Each stator tooth of a motor is wound separately. This part covers one end of the tooth and guides the wire; the same part serves both ends. Datum: motor axis and end face of the iron; x along the tooth, z outward.

- Tooth 10.6 wide, x 31 to 52, with a tip 13.4 wide from radius 30 to x 30.3; yoke from x 52 to 61.
- Iron has a slot 6 × 2.5, long across the tooth, at x 56.5, and pegs 3 across, 0.25 high, at x 38 and 47.
- Film liners 0.25 thick lie on both flanks and reach z 2.5.
- Wire 2.1 over enamel, 19 turns in three layers between x 32.5 and 52; bend radius at least 2.
- Connection board from z 12 to 14, with a 2.1 locating hole at x 53.5.
- Stay outside radius 30; below z 11 inside radius 39; within radius 58.8 up to z 2, and within 58 above that. Teeth repeat every 30 degrees.
- Up to 155 °C; 240,000 a year.

PPS-GF40 stands 155 °C and moulds accurately in thin walls; 240,000 a year pays for the tool. The mould parts on the face that lies on the iron, and steps up to z 3 under the wings of the inner guide.

The bridge is exactly as wide as the tooth, so the liners run flat from iron to plastic. It is 4.5 high with edges rounded to 2 for the wire. A hollow 2.5 deep underneath keeps the walls near 2 mm and clears the pegs.

The inner guide is 15 wide and 9 high, which stays under the limit inside radius 39. Its wings start at z 3, just beyond the ends of the liners. The outer guide is 25 wide and 12 high, so the board rests on it, and a tapered pin of 1.8 locates the board.

A foot on the yoke carries a 5.9 × 2.4 peg, 4 long, which enters the iron's slot and holds the part in place while the tooth is wound. Its play of 0.05 on each side still lets the part turn by 1.6 degrees, which is 0.7 at the inner guide, so the winding fixture must hold that guide in line with the tooth.

The model, in build123d:

```python
"""Insulator."""

from build123d import *

CORE_DRAFT = 3
ROOT_RADIUS = 0.6
BORE = 60
TOOTH = 10.6
YOKE = 52
PEG_AT, PEG_WIDTH, PEG_LENGTH, PEG_DEPTH = 56.5, 2.5, 6, 4
LINER_LAP = 2.5
COIL_START = 32.5  # the inner guide keeps the wire 1.8 from the tooth's tip
WIRE_BEND = 2
BRIDGE, WING_START = LINER_LAP + WIRE_BEND, LINER_LAP + 0.5
GUIDE_HEIGHT, INNER_GUIDE_HEIGHT, GUIDE_WALL, PIN, PIN_HEIGHT = 12, 9, 2, 1.8, 2.5
PIN_AT = YOKE + GUIDE_WALL / 2 + 0.5
UP = (Align.CENTER, Align.CENTER, Align.MIN)


def outline(corners, plane=Plane.XY):
    """A closed sketch through corners (u, v) or (u, v, radius)."""
    with BuildSketch(plane) as sketch:
        Polygon(*[c[:2] for c in corners], align=None)
        for u, v, *radius in corners:
            if radius:
                fillet(sketch.vertices().sort_by_distance((u, v, 0))[0], radius[0])
    return sketch.sketch


def bridge_core():
    """Hollows the insulator's bridge from below, and clears the pegs on the iron."""
    start, end = COIL_START + 0.5, YOKE - 0.5
    with BuildPart() as core:
        with BuildSketch():
            with Locations(((start + end) / 2, 0)):
                RectangleRounded(end - start, TOOTH - 2 * GUIDE_WALL, 1)
        extrude(amount=BRIDGE - GUIDE_WALL, taper=CORE_DRAFT)
        fillet(core.edges().group_by(Axis.Z)[-1], ROOT_RADIUS)
    return core.part


inner, outer, back, side = BORE / 2 + 0.5, YOKE + GUIDE_WALL + 1, PEG_AT + PEG_WIDTH / 2 + 0.5, TOOTH / 2
with BuildPart() as insulator:
    # The bridge is as wide as the tooth: the liners lie on its flanks, and the wire runs over its rounded top
    extrude(outline([(-side, 0), (side, 0), (side, BRIDGE, WIRE_BEND), (-side, BRIDGE, WIRE_BEND)], Plane.YZ.offset(inner + 1)), amount=YOKE - inner, dir=(1, 0, 0))
    # Inner coil guide; its wings begin beyond the ends of the liners
    extrude(outline([(inner, -side), (COIL_START, -side), (COIL_START, side), (inner, side)]), amount=WING_START)
    wings = outline([(inner, -7.5, 0.5), (COIL_START, -7.5, 0.5), (COIL_START, 7.5, 0.5), (inner, 7.5, 0.5)], Plane.XY.offset(WING_START))
    extrude(wings, amount=INNER_GUIDE_HEIGHT - WING_START, taper=1)
    # Outer coil guide
    extrude(outline([(YOKE, -12.5, 0.5), (outer, -12.5, 0.5), (outer, 12.5, 0.5), (YOKE, 12.5, 0.5)]), amount=GUIDE_HEIGHT, taper=1)
    add(bridge_core(), mode=Mode.SUBTRACT)
    # Foot on the yoke, with its peg
    extrude(outline([(YOKE + 1, -11), (back - 1.5, -11, 1), (back, -5, 1), (back, 5, 1), (back - 1.5, 11, 1), (YOKE + 1, 11)]), amount=GUIDE_WALL, taper=1)
    with BuildSketch():
        with Locations((PEG_AT, 0)):
            SlotOverall(PEG_LENGTH - 0.1, PEG_WIDTH - 0.1, rotation=90)
    extrude(amount=-PEG_DEPTH, taper=1)
    # Pin that locates the connection board
    with Locations((PIN_AT, 0, GUIDE_HEIGHT)):
        Cone(PIN / 2, PIN / 2 - 0.1, PIN_HEIGHT, align=UP)

result = insulator.part
```
